The friction disc of a motor's holding brake has to turn with the shaft yet slide along it. Please design the hub between them. The datum is the shaft's shoulder, with distances rearward.

The shaft's seat is 12.03 mm across and 10 mm long, with a 3 mm wide key from 1 to 9 mm that stands up to 7.2 mm from the axis. The disc has a steel centre with a hexagonal hole, 19 mm across flats. That centre is 2 mm thick and lies at 7 to 9 mm. It must float by 0.2 mm and follow the lining's wear.

Ahead of the disc is a fixed plate with a 26 mm bore. Behind it, the armature's face lies at 10.5 mm and comes up to 0.5 mm nearer with wear. At assembly the hub enters the disc from the front.

Torque is 1.5 Nm, back and forth, with little play and no grease. 3,000 a year.

Dry steel sliding on steel under reversing torque wears its flats, so I use 42CrMo4, blackened. The hub is turned and reamed from round bar, its hexagon milled, and the keyway broached.

The hexagon is 18.93 mm across flats. That is 0.07 mm less than the disc's hole: enough to slide, and the press fit on the shaft takes up part of it. The flats are held to 0.01 mm, because they set the play of the held shaft.

Only the disc's end needs flats, so the first 4 mm are a round neck of 18 mm. This lies inside the flats and lets the cutter run out. The corners are trimmed to 21.4 mm, well inside the plate's bore. A 1 mm cone at the rear end leads the hub into the disc.

The keyway points at a corner, where the steel is thickest: 3.3 mm over its middle in the hexagon, 1.6 mm in the neck. At 10 mm long, the hub ends level with the armature's face at full wear.

The part in build123d (millimetres):

```python
"""Brake hub."""

from build123d import *

EDGE = 0.3
KEY_W = 3
HUB_BORE = 12
HUB_AF = 19
HUB_PLAY = 0.07
HUB_D = 21.4
HUB_L = 10
HUB_END_D = 18
HUB_NECK_L = 4
HUB_LEAD = 1
HUB_KEYWAY = 7.4


def half_section(*points):
    """A half section through (diameter, z) points, to be revolved about z."""
    with BuildSketch(Plane.XZ) as section:
        with BuildLine():
            Polyline(*[(d / 2, z) for d, z in points], close=True)
        make_face()
    return section.sketch


HUB_OUTSIDE = [(HUB_END_D, HUB_L), (HUB_D, HUB_L - HUB_LEAD), (HUB_D, HUB_NECK_L), (HUB_END_D, HUB_NECK_L), (HUB_END_D, EDGE), (HUB_END_D - 2 * EDGE, 0)]

with BuildPart() as hub:
    with BuildSketch():
        RegularPolygon((HUB_AF - HUB_PLAY) / 2, 6, major_radius=False)
    extrude(amount=HUB_L)
    bore = [(HUB_BORE + 2 * EDGE, 0), (HUB_BORE, EDGE), (HUB_BORE, HUB_L - EDGE), (HUB_BORE + 2 * EDGE, HUB_L)]
    revolve(half_section(*bore, *HUB_OUTSIDE), Axis.Z, mode=Mode.INTERSECT)
    Box(HUB_KEYWAY, KEY_W, HUB_L, align=(Align.MIN, Align.CENTER, Align.MIN), mode=Mode.SUBTRACT)

result = hub.part
```
